A small servo opens a gas valve through a link, and this part turns the valve's spindle by 70°. The spindle ends in a 4 mm square, 2.8 mm high, on a 7 mm round shoulder, with an M2 screw and a 5 mm washer to hold the part down. The link pivots 12 mm from the spindle's axis on a shoulder screw whose M2 thread is 2.5 mm long and needs a hold here, and the servo can stall at 0.18 N m on an arm of the same length. It works inside a drone's body at up to about 55 °C; 100 a year.

The stalled servo pushes with 0.18 / 0.012 = 15 N at right angles to the lever, which is little, so the thread and the clamping set the thickness, not strength. I cut the lever from 3 mm aluminium 5052-H32 by laser and tumble off the burrs.

At 3 mm it stands 0.2 mm above the square, so the washer clamps the lever and not the spindle. The same thickness takes the whole M2 thread of the pivot screw, tapped straight into the sheet.

The square hole is 4.1 mm, 0.05 mm free on each side. The laser holds only about ±0.1 mm, which can use up that play, so each lever is tried on a 4 mm square and eased with a needle file where it binds. Round the hole the hub has a radius of 5.5 mm; the pivot end has 3.2 mm, and straight flanks join the two. Beside the square, 15 N x 10 mm on about 51 mm³ is 3 MPa.

CAD program (FreeCAD, mm):

```python
"""Valve lever."""

import math
import FreeCAD as App
import Part
from FreeCAD import Vector

CRANK = 12
LEVER_T = 3
LEVER_RADII = (5.5, 3.2)
SQUARE = 4

hub, eye = LEVER_RADII
flank = math.acos((hub - eye) / CRANK)  # where the sides touch both rounds
c, s = math.cos(flank), math.sin(flank)

hub_top, hub_bottom = Vector(hub * c, hub * s, 0), Vector(hub * c, -hub * s, 0)
eye_top, eye_bottom = Vector(CRANK + eye * c, eye * s, 0), Vector(CRANK + eye * c, -eye * s, 0)
back = Part.Arc(hub_top, Vector(-hub, 0, 0), hub_bottom)
front = Part.Arc(eye_bottom, Vector(CRANK + eye, 0, 0), eye_top)
outline = Part.Wire([
    back.toShape(),
    Part.makeLine(hub_bottom, eye_bottom),
    front.toShape(),
    Part.makeLine(eye_top, hub_top),
])
lever = Part.Face(outline).extrude(Vector(0, 0, LEVER_T))

side = SQUARE + 0.1
lever = lever.cut(Part.makeBox(side, side, LEVER_T + 2, Vector(-side / 2, -side / 2, -1)))
lever = lever.cut(Part.makeCylinder(1, LEVER_T + 2, Vector(CRANK, 0, -1)))  # M2

result = lever
Part.show(result)
```
